- Front panel of a shallow tool drawer, seen and handled all day.
- Datum: the panel's face, foot and middle.
- It sits in an opening 577.2 mm wide; drawers follow each other every 70 mm.
- The tray behind is 551 mm wide. Its floor's underside is 0.8 mm up and its front tabs lie 0.8 mm back.
- Slides, 45 mm high, fill the space beside the tray from 11 mm back and reach 1.5 mm below the foot.
- A pull and a catch are riveted on with 3.2 mm rivets, 47 mm up, at -248, -156, -64, 28, 120, 212 and 248 mm.
- The catch's finger tab, 4 × 11 mm, is centred 268 mm right and 18 mm up and moves 5 mm left. It goes in 13 mm higher. Its nose leaves at the right edge, 11 to 22 mm up.
- Welded to the tray, then powder coated; 12,000 a year.

A panel 570 × 67 mm leaves 3.6 mm at each side and 3 mm between drawers. In 0.8 mm DC01 it needs its edges folded to stay flat. The top turns back 14 mm, then down and under, which gives a stiff rim without a sharp edge. The sides turn back 8 mm.

The foot turns back 22 mm under the tray's floor, where it can be spot welded. Beyond the tray's width it is cut back to 8 mm, because the slides begin at 11 mm and hang lower than the foot.

The seven rivet holes are 4 mm, which leaves room for the coat. The finger tab gets a slot 9.5 × 26 mm. Its width allows the 5 mm stroke, and its left edge is the stop; its extra height is the way in, most of which the pull hides. A notch in the right edge lets the catch's nose through.

Turret punching and a brake suit this mix of holes and folds.

The model, in CadQuery:

```python
"""Shallow front."""

import cadquery as cq

PITCHES = [70, 70, 70, 70, 170, 170]
REVEAL = 3
FRONT_W, FRONT_TOP, FRONT_SIDE, FRONT_FOOT = 570, 14, 8, 22
TRAY_W = 551
DRAWER_T = 0.8
DRAWER_R = 1.2
HEM = 8
RIVET_DROP = 20
PULL_RIVETS = tuple(range(-248, 212, 92))
CATCH_RIVETS = (212, 248)
FRONT_HOLE = 4
HEIGHTS = [pitch - REVEAL for pitch in PITCHES]
TAB_X, TAB_DROP, TAB = 268, 49, (4, 11, 10)
BOLT_DROP = (43, 56)
CATCH_TRAVEL = 5
BOLT_LIFT = 13
NOSE_DROP, WAY_IN_DROP = BOLT_DROP[1], BOLT_DROP[0] - BOLT_LIFT - 1
PLAY = 0.25
SIDES = (-1, 1)


def block(x, y, z):
    """A box between pairs of coordinates."""
    size = [abs(b - a) for a, b in (x, y, z)]
    return cq.Workplane("XY", origin=(min(x), min(y), min(z))).box(*size, centered=False)


h = HEIGHTS[0]

t, m, bend = DRAWER_T, DRAWER_T / 2, DRAWER_R + DRAWER_T
x, edge = FRONT_W / 2, FRONT_TOP - bend
hem_end = FRONT_TOP - m - HEM + 1
hem_z = h - 2 * bend

# front sheet with its foot and hemmed top
front = (
    cq.Workplane("YZ")
    .moveTo(FRONT_FOOT, 0)
    .lineTo(bend, 0)
    .tangentArcPoint((0, bend), relative=False)
    .lineTo(0, h - bend)
    .tangentArcPoint((bend, h), relative=False)
    .lineTo(edge, h)
    .tangentArcPoint((edge, hem_z), relative=False)
    .lineTo(hem_end, hem_z)
    .lineTo(hem_end, hem_z + t)
    .lineTo(edge, hem_z + t)
    .tangentArcPoint((edge, h - t), relative=False)
    .lineTo(bend, h - t)
    .tangentArcPoint((t, h - bend), relative=False)
    .lineTo(t, bend)
    .tangentArcPoint((bend, t), relative=False)
    .lineTo(FRONT_FOOT, t)
    .close()
    .extrude(x - bend, both=True)
)

# sides
sides = (
    cq.Workplane("XY", origin=(0, 0, bend))
    .moveTo(-x, FRONT_SIDE)
    .lineTo(-x, bend)
    .tangentArcPoint((-x + bend, 0), relative=False)
    .lineTo(x - bend, 0)
    .tangentArcPoint((x, bend), relative=False)
    .lineTo(x, FRONT_SIDE)
    .lineTo(x - t, FRONT_SIDE)
    .lineTo(x - t, bend)
    .tangentArcPoint((x - bend, t), relative=False)
    .lineTo(-x + bend, t)
    .tangentArcPoint((-x + t, bend), relative=False)
    .lineTo(-x + t, FRONT_SIDE)
    .close()
    .extrude(h - 2 * bend)
)
front = front.union(sides)

for s in SIDES:
    front = front.cut(block((s * TRAY_W / 2, s * FRONT_W), (FRONT_SIDE, FRONT_FOOT), (0, t)))  # clears the slides

# the slot that the catch's nose runs in, and above it the nose's way in
front = front.cut(block((x - bend - t, FRONT_W), (0, FRONT_SIDE), (h - NOSE_DROP - 4, h - WAY_IN_DROP)))

rivet_holes = (
    cq.Workplane("XZ")
    .pushPoints([(rivet_x, h - RIVET_DROP) for rivet_x in PULL_RIVETS + CATCH_RIVETS])
    .circle(FRONT_HOLE / 2)
    .extrude(-t)
)
tab_slot = (
    cq.Workplane("XZ")
    .center(TAB_X - CATCH_TRAVEL / 2 + PLAY, h - TAB_DROP + BOLT_LIFT / 2)  # its upper part, behind the pull, is the tab's way in
    .rect(TAB[0] + CATCH_TRAVEL + 2 * PLAY, TAB[1] + BOLT_LIFT + 2)
    .extrude(-t)
)

result = front.cut(rivet_holes).cut(tab_slot)
```
